- A toy robot stands up when a crank in its base pulls down the heel of its leg. This part links the two, once on each side.
- It runs on two 3 mm steel pins, one in the crank and one in the heel. Their axes must be 23.25 mm apart under load.
- Between the faces of crank and heel and the heads of the pins there is 2.6 mm of width.
- The main load is a pull. It reaches 140 N when a child forces the robot down, and play can put all of it on one side.
- It swings by about 84° on the crank's pin at each change, indoors, with no upkeep.
- 400,000 a year.

Acetal runs on steel pins without bushes or oil, so the rod is one moulding: a flat bar with round ends, 6.4 mm wide and 2.4 mm thick. That leaves 0.2 mm of side play in the 2.6 mm gap.

The holes are 3.2 mm, for free running. The weakest section is beside a hole: (6.4 − 3.2) × 2.4 = 7.7 mm². At 140 N that gives 18 MPa, against about 60 MPa for acetal, so one rod can carry the whole pull.

Under this pull, the pins bear on the outer sides of the holes. The holes are therefore 23.05 mm apart, closer than the pins by the 0.2 mm of play, and the pins come out at 23.25 mm under load.

Both faces are flat and alike, so the rod fits either side of the toy and either way round. It needs no slide, and a small edge gate keeps the holes clean.

The part in CadQuery (millimetres):

```python
"""Lift rod."""

from math import cos, hypot, radians, sin
import cadquery as cq

STOUT_PIN_D = 3
FREE = 0.2
ANKLE = (-73, 44)
CRANK = (-46, 26)
LIFT = 84
HEEL_R = 11
HEEL_ANGLE = 51
ROD_T = 2.4


def polar(centre, radius, angle):
    return centre[0] + radius * cos(radians(angle)), centre[1] + radius * sin(radians(angle))


def span(a, b):
    return hypot(b[0] - a[0], b[1] - a[1])


HEEL, CRANK_PIN = polar(ANKLE, HEEL_R, HEEL_ANGLE), polar(CRANK, HEEL_R, HEEL_ANGLE + 180 - LIFT)
ROD_LENGTH = span(HEEL, CRANK_PIN)


def make_lift_rod():
    pitch = ROD_LENGTH - FREE
    return (
        cq.Workplane("XY")
        .slot2D(pitch + 6.4, 6.4, 90)
        .extrude(ROD_T)
        .pushPoints([(0, -pitch / 2), (0, pitch / 2)])
        .circle((STOUT_PIN_D + FREE) / 2)
        .cutThruAll()
    )


result = make_lift_rod()
```
